Some surge arresters have to hang at right angles to the panel's hole, and this fitting, 50,000 a year, makes the turn and carries the unit outdoors. Its inlet takes 8.5 mm of a male 1/2-14 straight thread, 20.8 mm outside; its outlet passes a 22.2 mm hole or enters a 1/2 NPT hub, and a standard locknut must run right up to its shoulder. Four 4 mm insulated leads pass through and must meet no sharp edge, and a plastic liner snaps into the outlet: sleeve 14.8 mm wide and 17 long, with a 15.6 mm barb that catches 14.2 mm from the outlet's end. A push of 150 N in any sideways direction acts 77.5 mm in front of the inlet's face, and a spanner must be able to hold the fitting.

The outlet's axis lies 28 mm behind the inlet's face, so the push has a lever of 105.5 mm: 15.8 N·m. The weakest place is the relief behind the outlet thread, 18.3 mm over a 15 mm bore, at 48 MPa. Ductile iron carries that easily and is tough as cast, without an anneal.

Sand casting forms the bent 14.5 mm throat on a core, with 4.5 mm walls in the bend. Both ends are then turned and threaded, and zinc plate protects the iron.

- **Relief.** It is 1.5 mm wide and lets the locknut reach the shoulder.
- **Shoulder.** It is a hexagon, 26 mm across flats, for the spanner.
- **Liner's seat.** The bore is 15 mm, with a 15.9 mm groove for the barb. The groove lies under the hexagon, where the wall is thick.
- **Lead path.** Both machined bores run into the throat in a cone. Only on the inside of the bend does the liner's seat end in a square step, 1.1 mm high; the liner's rounded end lies level with it and keeps the leads off.

CAD program (build123d, mm):

```python
"""Elbow."""

from math import radians, tan
from build123d import *

DRAFT = 1.5
THREAD_D = 20.8
TAP_D = 19.1
BAND_D, BAND_L, NECK_D, NECK_L = 28.5, 8, 25.5, 15.5
BEND_R, BEND_D, OUTLET_Y = 21, 23.5, -28
HEX_AF, HEX_BACK, HEX_FACE, OUTLET_X = 26, -14, -19, -32
CAST_R, END_CHAMFER = 1.5, 1.2
RELIEF_D, RELIEF_W = 18.3, 1.5  # lets the panel's locknut run up to the shoulder
THROAT_D, THROAT_END, SEAT_D, SEAT_L, LEAD_IN = 14.5, -15, 15, 17.5, 0.5
TAPPED_L, SOCKET_L = 11.5, 14.5
FUNNEL_D, FUNNEL_SLOPE = 10, 30  # both bores run into the throat in a cone; the liner covers the step that is left on the inside of the bend
GROOVE_D, GROOVE_W, GROOVE_AT = 15.9, 2.5, 14  # for the liner's barb, under the thick shoulder


def bend(d, end):
    """A round section swept through the elbow's bend, from the socket's axis to x = end."""
    with BuildPart() as arc:
        with BuildSketch(Plane.XZ.offset(-OUTLET_Y - BEND_R)):
            Circle(d / 2)
        revolve(axis=Axis((-BEND_R, OUTLET_Y + BEND_R, 0), (0, 0, -1)), revolution_arc=90)
        split(bisect_by=outlet(end), keep=Keep.BOTTOM)
    return arc.part


def outlet(x):
    """The plane across the elbow's outlet at x, facing out."""
    return Plane((x, OUTLET_Y, 0), x_dir=(0, 0, -1), z_dir=(-1, 0, 0))


def elbow_body(stock=0):
    """Socket, bend and shoulder as cast, with this much stock on the two faces that are turned."""
    band, neck, flat = BAND_D / 2, NECK_D / 2, HEX_AF / 2
    side = HEX_AF * tan(radians(30))
    ridge = flat + side / 2 * tan(radians(DRAFT))
    with BuildPart() as body:
        with BuildSketch(outlet(HEX_FACE - stock)) as hexagon:  # spanner flats; the two on the parting line are drafted
            Polygon((side, 0), (side / 2, flat), (0, ridge), (-side / 2, flat),
                    (-side, 0), (-side / 2, -flat), (0, -ridge), (side / 2, -flat), align=None)
            fillet(hexagon.vertices().filter_by(lambda v: abs(v.X) > 1), CAST_R)
        extrude(amount=HEX_FACE)
        with BuildSketch(Plane((0, OUTLET_Y, 0))):  # the shoulder's back slopes into the bend
            Polygon((HEX_FACE - stock, 0), (HEX_FACE - 0.8 * stock, flat + 3), (HEX_BACK - 1, flat + 3),
                    (HEX_BACK, flat - 1), (HEX_BACK + 3, flat - 4), (HEX_BACK + 3, 0), align=None)
        revolve(axis=Axis((0, OUTLET_Y, 0), (1, 0, 0)), mode=Mode.INTERSECT)
        with BuildSketch() as socket:
            Polygon((0, 1.4 * stock), (band, stock), (band, -BAND_L), (neck, -BAND_L - 1), (neck, -NECK_L),
                    (neck - 5, -NECK_L - 3), (0, -NECK_L - 3), align=None)
            fillet(socket.vertices().filter_by(lambda v: v.X >= neck and v.Y < 0), CAST_R)
        revolve(axis=Axis.Y)
        add(bend(BEND_D, HEX_FACE + 2))
    return body.part


def funnel_length(d):
    """How far the cone reaches past the end of a bore of this diameter."""
    return (d - FUNNEL_D) / 2 * tan(radians(FUNNEL_SLOPE))


with BuildPart() as elbow:
    add(elbow_body())
    with BuildSketch(outlet(HEX_FACE)):
        Circle(RELIEF_D / 2)
    extrude(amount=RELIEF_W)
    with BuildSketch(outlet(HEX_FACE - RELIEF_W)):  # outlet, 1/2-14 NPSM
        Circle(THREAD_D / 2)
    extrude(amount=HEX_FACE - RELIEF_W - OUTLET_X)
    chamfer(elbow.faces().sort_by(Axis.X)[0].edges(), END_CHAMFER)
    add(bend(THROAT_D, THROAT_END), mode=Mode.SUBTRACT)
    with BuildSketch(outlet(OUTLET_X)):  # the liner's seat
        Circle(SEAT_D / 2)
    extrude(amount=-SEAT_L, mode=Mode.SUBTRACT)
    with BuildSketch(outlet(OUTLET_X + GROOVE_AT)):
        Circle(GROOVE_D / 2)
    extrude(amount=-GROOVE_W, mode=Mode.SUBTRACT)
    for d, length in ((TAP_D, SOCKET_L), (THREAD_D, TAPPED_L)):  # socket, 1/2-14 NPSM
        with BuildSketch(Plane.XZ):
            Circle(d / 2)
        extrude(amount=length, mode=Mode.SUBTRACT)
    for floor, d in ((Plane.XZ.offset(SOCKET_L), TAP_D), (-outlet(OUTLET_X + SEAT_L), SEAT_D)):
        with Locations(floor):
            Cone(d / 2, FUNNEL_D / 2, funnel_length(d), align=(Align.CENTER, Align.CENTER, Align.MIN), mode=Mode.SUBTRACT)
    ends = elbow.faces().sort_by(Axis.X)[0], elbow.faces().sort_by(Axis.Y)[-1]
    chamfer([end.inner_wires()[0].edge() for end in ends], LEAD_IN)

result = elbow.part
```
